- Slows a clockwork train. A turning star rocks it to and fro, and the effort of that holds the speed down.
- It rocks freely on a pin of 2.4 mm.
- The star's axis is 8.24 mm from the pin. It has five points, rounded to 0.3 mm, which reach 4.1 mm from its axis; between them it is 2.4 mm.
- Heights from the wall's inner face: star 0.45 to 2.35 mm; another part on the pin starts at 2.1 mm.
- A pinion's tips come within 8.0 mm of the pin's axis.
- A fixed peg of 2.6 mm stands 3.56 mm from the pin's axis, 130° round from the star and past the pinion.
- The star starts at about 3,070 rpm, and can bring 2.9 N mm at most.
- No grease. The train must start by itself.
- Needed: 50,000 a year.

The braking comes from throwing a mass back and forth, so density counts. Zinc is 4.7 times as heavy as acetal, and brakes that much harder for the same shape and speed. Die casting gives the jaws directly.

Two jaws reach round the star and span a point and a half. While one pallet is pushed out, the other moves in, and the anchor swings about 10° each way. At full speed that is 3,070 / 60 × 5 = 256 swings a second. The pallets' corners are rounded to 0.3 mm, like the star's points, so they slide past each other.

The upper jaw is filled out at the back for more mass. Its corners stay within 7.75 mm of the pin, clear of the pinion at every angle. The hub passes the peg with 0.26 mm to spare, and the jaw's back with more.

The thickness is 1.9 mm, which leaves 0.1 mm to the wall and to the next part. The bore is 2.5 mm.

The part in FreeCAD (millimetres):

```python
"""Anchor. The pin's axis is Z, and the star lies toward -X; z = 0 is the face toward the wall, 0.1 mm off it."""

import math

import FreeCAD as App
import Part
from FreeCAD import Vector

PLAY = 0.1  # the pin in the bore, on the diameter
LEAD = 0.2  # lead-in of bores and shaft ends
PALLET_R = 0.3  # on the star's points and the anchor's corners
ANCHOR_T, ANCHOR_HUB_D = 1.9, 4
ANCHOR_JAW = ((-3.6, 1.6), (-4.1, 3.4), (-6.2, 2.8), (-6.55, 4.1), (-5.6, 5.3))  # from the throat over a pallet
ANCHOR_WEIGHT, ANCHOR_HEEL = ((-4.2, 6.5), (-0.5, 6.5)), (-0.5, -4.2)  # the backs of the upper and the lower jaw
HOLDER_PIN = (2.4, 16.6)


def fillet_polyline(points, radius):
    """The edges of an open polyline with its inner corners rounded."""
    points = [Vector(x, y, 0) for x, y in points]
    edges = []
    start = points[0]
    for before, corner, after in zip(points, points[1:], points[2:]):
        u = (before - corner).normalize()
        v = (after - corner).normalize()
        half = u.getAngle(v) / 2
        setback = radius / math.tan(half)
        first, last = corner + u * setback, corner + v * setback
        middle = corner + (u + v).normalize() * (radius / math.sin(half) - radius)
        edges.append(Part.LineSegment(start, first).toShape())
        edges.append(Part.Arc(first, middle, last).toShape())
        start = last
    edges.append(Part.LineSegment(start, points[-1]).toShape())
    return edges


# Rocks freely on its pin, between the wall and the next part on the pin; its pallets span a point and a half of the star
hub, bore = ANCHOR_HUB_D / 2, (HOLDER_PIN[0] + PLAY) / 2
jaws = [(0, hub), *(ANCHOR_JAW + ANCHOR_WEIGHT)[::-1], *[(x, -y) for x, y in ANCHOR_JAW], ANCHOR_HEEL, (0, -hub)]
outline = fillet_polyline(jaws, PALLET_R)
outline.append(Part.Arc(Vector(0, -hub, 0), Vector(hub, 0, 0), Vector(0, hub, 0)).toShape())
anchor = Part.Face(Part.Wire(outline)).extrude(Vector(0, 0, ANCHOR_T))
anchor = anchor.cut(Part.makeCylinder(bore, ANCHOR_T))
anchor = anchor.cut(Part.makeCone(bore, bore + LEAD, LEAD, Vector(0, 0, ANCHOR_T - LEAD)))

result = anchor
Part.show(result)
```
